- Function: seals the joint where liquid passes between a spray boom's tube and a clamped-on saddle.
- Datum: the tube's axis, where the hole's axis crosses it.
- Tube: 22.2 mm outside diameter with a 6.5 mm hole through one wall.
- Saddle: hugs the tube. Its recess is 15.4 mm across and 1.2 mm deep, with a floor that follows the tube's curve. A 6.2 mm spigot stands in the middle and enters the hole.
- The saddle is pulled hard against the tube, so the recess depth is fixed.
- Pressure: up to 3.5 bar.
- Liquid: crop chemicals, some with solvents; rinsed with water.
- Eight per machine, 8,000 a year.

A flat washer will not do here. Across 13 mm the tube's surface falls away by 2.1 mm, so a flat ring would have to be bent into place and would press unevenly. This ring is moulded to the tube's curve instead, with the mould's parting following it.

It is 1.5 mm thick in a 1.2 mm recess, a squeeze of 20 percent, which seals 3.5 bar comfortably. Rubber moves but does not shrink, so it needs somewhere to go: the ring is 13 mm across in a 15.4 mm recess, which leaves 1.2 mm all round, and with the saddle down its 161 mm³ fill 80 percent of the 202 mm³ round the spigot. At 14 mm across it would fill 97 percent, and a ring 0.1 mm too thick, or slightly swollen, would hold the saddle off the tube. The 6.3 mm bore slips over the 6.2 mm spigot, and that centres it during assembly.

FKM withstands the solvents that would swell cheaper rubbers. The piece is so small that the dearer compound hardly matters.

The part in CadQuery (millimetres):

```python
"""Saddle seal."""

import cadquery as cq

INCH = 25.4
TUBE_D = 7 / 8 * INCH
TUBE_R = TUBE_D / 2
NOZZLE_HOLE = 6.5
SADDLE_SEAL = 1.2
SEAL_R = 6.5  # leaves 1.2 all round in the recess for the squeezed rubber


def seal_ring(outer, inner, bore):
    """A ring about the nozzle's hole, curved between two radii of the boom."""
    ring = cq.Workplane("YZ").circle(outer).circle(inner).extrude(15, both=True)
    return ring.intersect(
        cq.Workplane("XY").circle(SEAL_R).circle(bore / 2).extrude(-20)
    )


seal = seal_ring(TUBE_R + SADDLE_SEAL, TUBE_R - 0.3, NOZZLE_HOLE - 0.2)

result = seal
```
